- Keeps splashes and dust out of an inspection window in a motor housing, under a small screwed cap.
- Datum: midpoint between the cap's two screws, on the flat housing top; x forward, y across.
- Housing: window 15 mm across by 4.4 mm, centred at x = −5.7; a 2 mm pin at x = 6.5, standing 1.55 mm proud; M2.5 screws at y = ±8.8.
- Cap: its outer skirt lands on the housing and leaves a space 1 mm high, 18.8 by 23.4 mm. Inside the skirt only a rim 1 mm wide and the two screw bosses press down.
- The cap is moulded and its screws are small, so the closing force must be low.
- Housing warm, up to about 100 °C; the cap is reopened for service.
- 6,000 a year.

A narrow plastic rim and two M2.5 screws cannot squeeze solid rubber evenly, so the gasket is soft closed-cell sponge. Silicone keeps its spring on a housing near 100 °C. The shape is flat, so a steel-rule die cuts it from sheet.

It is 1.5 mm thick in a 1 mm space, a squeeze of one third. The cap's skirt sets that figure, however hard the screws are turned.

The outline is 18.6 by 23.3 mm, a loose fit inside the skirt. Behind the window it leaves a strip 1.6 mm wide, enough to lie under the cap's 1 mm rim. The opening over the window is 14.4 by 4 mm, so joints can be probed with the gasket left in place.

Three 3 mm holes clear the two screws and the pin. The pin hole lies inside the pressed rim, so it is sealed along with the window.

CAD program (build123d, mm):

```python
"""Cap gasket."""

from build123d import *

STATOR_KEY_AT = -45.5
WAY_AT, WAY_L, WAY_W = -57.7, 15, 4.4  # window under the cap: the phases are probed and their joints inspected through it
CAP_BASE = (20.6, 25.4)
CAP_TOP = (18.2, 21.8)
CAP_H = 10.3
CAP_R = 1.3
CAP_AT = -52
CAP_SCREW_Y = 8.8
SKIRT, GASKET_T, GASKET_GAP, GASKET_HOLE = 0.8, 1.5, 1, 3  # the skirt lands on the body and sets the gasket's squeeze


def cap_size(z, inset):
    return [b + (t - b) * z / CAP_H - 2 * inset for b, t in zip(CAP_BASE, CAP_TOP)]


with BuildPart() as gasket:
    with BuildSketch():
        RectangleRounded(*cap_size(GASKET_GAP, SKIRT + 0.1), CAP_R / 2)
        with Locations((WAY_AT - CAP_AT, 0)):
            SlotOverall(WAY_L - 0.6, WAY_W - 0.4, rotation=90, mode=Mode.SUBTRACT)
        with Locations((0, CAP_SCREW_Y), (0, -CAP_SCREW_Y), (STATOR_KEY_AT - CAP_AT, 0)):
            Circle(GASKET_HOLE / 2, mode=Mode.SUBTRACT)
    extrude(amount=GASKET_T)

result = gasket.part
```
